- Covers the electronics in each of a drone's four pods against light rain and propeller wash. One shape must serve all four.
- Datum: the pod's centre at tube height; x outward, z up.
- Floor plate: top at z −14, 2 mm thick, from x −112 to 49 and y ±102, corners cut. It has 3.4 mm holes at (38, ±90) and (−90, ±72), reached from below. Under one pod the flat roof of a switch hood, at z −21, runs from x 49 out to 88 within y ±40.
- Contents: a circuit board at z 22; above it, at most, a battery filling x −47 to 27 and y ±75 up to z 116, its edges rounded to 3 mm. Its two straps, within y ±59, reach x −51 to 31 and z 119; tongues at its ends reach y ±79 up to z 68. The deck under it, with the straps' feet and screws, fills x −64 to 44 and y ±62 up to z 49.
- 22 mm tubes leave along both y directions and both x directions, with leads on top up to z 16. On the inner side (−x) more leads cross within y ±41, below z 20.
- Propeller discs begin 159 mm from the centre toward −x and ±y; stay 30 mm clear.
- 48 a year, no money for tooling.

48 a year without tooling points to nylon powder printing, which also needs no supports inside a hollow shell. The wall is 1.5 mm, and thickens to about 2 mm where the inner side and the y sides near the ridge.

The cover is 230 mm wide, 185 mm deep and 170 mm high. It is widest at z 40, then leans in to a ridge above the battery. Its widest points, 125 and 115 mm from the centre, keep more than 30 mm from the discs. The rim ends at z −20, below the floor plate, so water drips off outside it, and 1 mm above the switch hood's roof.

Each tube gets a notch 27 mm wide; the inner one is 84 mm wide for the extra leads. All notches stop at z 21, just under the board, so the leads climb from them and rain runs back down.

Four bosses stand on the floor plate over its holes and run into the wall. Each takes a heat-set M3 insert in a 4 mm hole, 6 mm deep. The outside edges above the rim are rounded to 4 mm.

The part in FreeCAD (millimetres):

```python
"""Pod cover."""

import math

import FreeCAD as App
import Part
from FreeCAD import Vector

POD_ANGLES = 0, 90, 180, 270
INSERT_HOLE = 4
INSERT_DEEP = 6
CLAMP_H = 14
POD = [(-20, -115, 52, 105, 42, 12), (40, -125, 60, 115, 45, 12), (150, -30, 40, 75, 12, 8)]
POD_WALL, POD_EDGE, POD_SHOULDER = 1.5, 4, (12, 48)  # the shoulder on the outer face: its rise, and the face above it
POD_NOTCH, POD_NOTCH_WIDE, POD_NOTCH_TOP = 27, 84, 21  # they end below the board, and every lead climbs from them, so that rain drips off
POD_BOSSES = [(x, s * y) for x, y in ((38, 90), (-90, 72)) for s in (1, -1)]


def both_sides(points):
    return [*points, *((x, -y) for x, y in reversed(points))]


def octagon(x0, x1, half, cut0, cut1, inset=0):
    """A rectangle with its corners cut at 45 degrees, set in all round by inset."""
    x0, x1, half = x0 + inset, x1 - inset, half - inset
    cut0, cut1 = (c - inset * (2 - math.sqrt(2)) for c in (cut0, cut1))
    return both_sides([(x1, half - cut1), (x1 - cut1, half), (x0 + cut0, half), (x0, half - cut0)])


def facets(rows, inset=0):
    """A faceted body through rows of height and octagon."""
    wires = []
    for z, *outline in rows:
        points = [Vector(x, y, z) for x, y in octagon(*outline, inset)]
        wires.append(Part.makePolygon(points + points[:1]))
    return Part.makeLoft(wires, True, True)


def soft_facets(rows, edge, inset=0):
    body = facets(rows, inset)
    return body.makeFillet(edge, [e for e in body.Edges if e.CenterOfMass.z > rows[0][0] + 0.01])


def shouldered(rows):
    """The shoulder cuts into the outer face and the two corner faces beside it; the other faces run straight past it."""
    (rise, face), (waist, ridge) = POD_SHOULDER, rows[1:]
    z, inner, _, *rest = (a + (b - a) * rise / (ridge[0] - waist[0]) for a, b in zip(waist, ridge))
    return [*rows[:2], (z, inner, face, *rest), ridge]


def boss(x, y):
    """A screw boss, round at the screw and running outwards past the wall."""
    center = Vector(x, y, -CLAMP_H)
    run = Vector(math.copysign(20, x), math.copysign(20, y), 0)
    out = Vector(run).normalize() * 5
    side = Vector(-out.y, out.x, 0)
    a, b = center + side, center - side
    outline = Part.Wire([
        Part.Arc(a, center - out, b).toShape(),
        Part.LineSegment(b, b + run).toShape(),
        Part.LineSegment(b + run, a + run).toShape(),
        Part.LineSegment(a + run, a).toShape(),
    ])
    return Part.Face(outline).extrude(Vector(0, 0, 12))


outside = soft_facets(shouldered(POD), POD_EDGE)
inside = soft_facets(shouldered([(z - drop, *rest) for (z, *rest), drop in zip(POD, (0.1, 0.5, POD_WALL))]), POD_EDGE - POD_WALL, POD_WALL)

# screw bosses, each run into the wall
for x, y in POD_BOSSES:
    inside = inside.cut(boss(x, y))
cover = outside.cut(inside)

for angle in POD_ANGLES:  # a notch for each arm and its leads
    width = POD_NOTCH_WIDE if angle == 180 else POD_NOTCH
    notch = Part.makeBox(140, width, 80, Vector(0, -width / 2, POD_NOTCH_TOP - 80))
    notch = notch.makeFillet(7, [e for e in notch.Edges if e.BoundBox.XLength > 139])
    cover = cover.cut(notch.rotated(Vector(0, 0, 0), Vector(0, 0, 1), angle))

for x, y in POD_BOSSES:
    cover = cover.cut(Part.makeCylinder(INSERT_HOLE / 2, INSERT_DEEP, Vector(x, y, -CLAMP_H)))

result = cover
Part.show(result)
```
